The plinth of a floor-standing lab shaker has a steel deck on two side rails, and needs an upright plate across it near the front and another near the back. Each is welded to the deck's underside and to both rails. The rails' inner faces are 1,035.3 mm apart. At the bottom each rail turns inward in a flange, whose top is 208.7 mm below the deck; the inside bend radius there is 8 mm. Each plate carries half the machine, about 1,000 N spread along its top. A 12.7 mm drain hose passes straight through the front one, 368 mm left of centre and 34.7 mm above the flange tops. Cooling air for a motor must pass too, and a fitter must reach bolts behind the plate. We need 800 a year, and both should be the same.

This is a flat plate, laser-cut from 3.04 mm S235 and welded in, then coated with the plinth. It fills the space between rails, flanges and deck. Its lower corners are cut off by 12 mm, so they clear the 8 mm bend radius of the rails.

Three openings of 280 x 160 mm let air, hands and hose through. The left one spans 180 to 460 mm from centre and starts 24.4 mm above the lower edge, so the hose passes with about 4 mm below it. Strips of 24.4 mm remain above and below. At an outer opening the shear is about 310 N, half in each strip: 155 × 140 / (3.04 × 24.4² / 6) = 72 MPa. The upper strip also bends under the 270 N that rest on it, which adds 270 × 280 / 12 / 302 = 21 MPa, and the bending of the whole plate presses it with about 430 N, or 6 MPa. That makes 99 MPa, well under the steel's 235, even without the deck's help. The openings have 25 mm corner radii, since the strips bend most at their ends.

The part in CadQuery (millimetres):

```python
"""Cross plate, drawn flat: x runs from its centre, z through its thickness.

y is the height above the room's floor; the lower edge, on the flange tops, is at y = 78.35.
"""

import cadquery as cq

THIN = 1.52
THICK = 3.04
PLATE = 6.35
DECK_T = 7.94
BOTTOM = 295
PLINTH_X = (-512, 540)
PLINTH_Z = 72
PLINTH_HALF = (PLINTH_X[1] - PLINTH_X[0]) / 2
RAIL_X = PLINTH_HALF - THIN - 0.5
DECK_Z = BOTTOM - DECK_T

plan = cq.Workplane("XY", origin=(0, (PLINTH_Z + PLATE + DECK_Z) / 2, 0))

windows = (
    plan.rarray(320, 1, 3, 1)
    .rect(280, 160)
    .extrude(THICK)
    .edges("|Z")
    .fillet(25)
)

result = (
    plan.rect(2 * (RAIL_X - PLATE), DECK_Z - PLINTH_Z - PLATE)
    .extrude(THICK)
    .edges("|Z")
    .edges("<Y")
    .chamfer(12)
    .cut(windows)
)
```
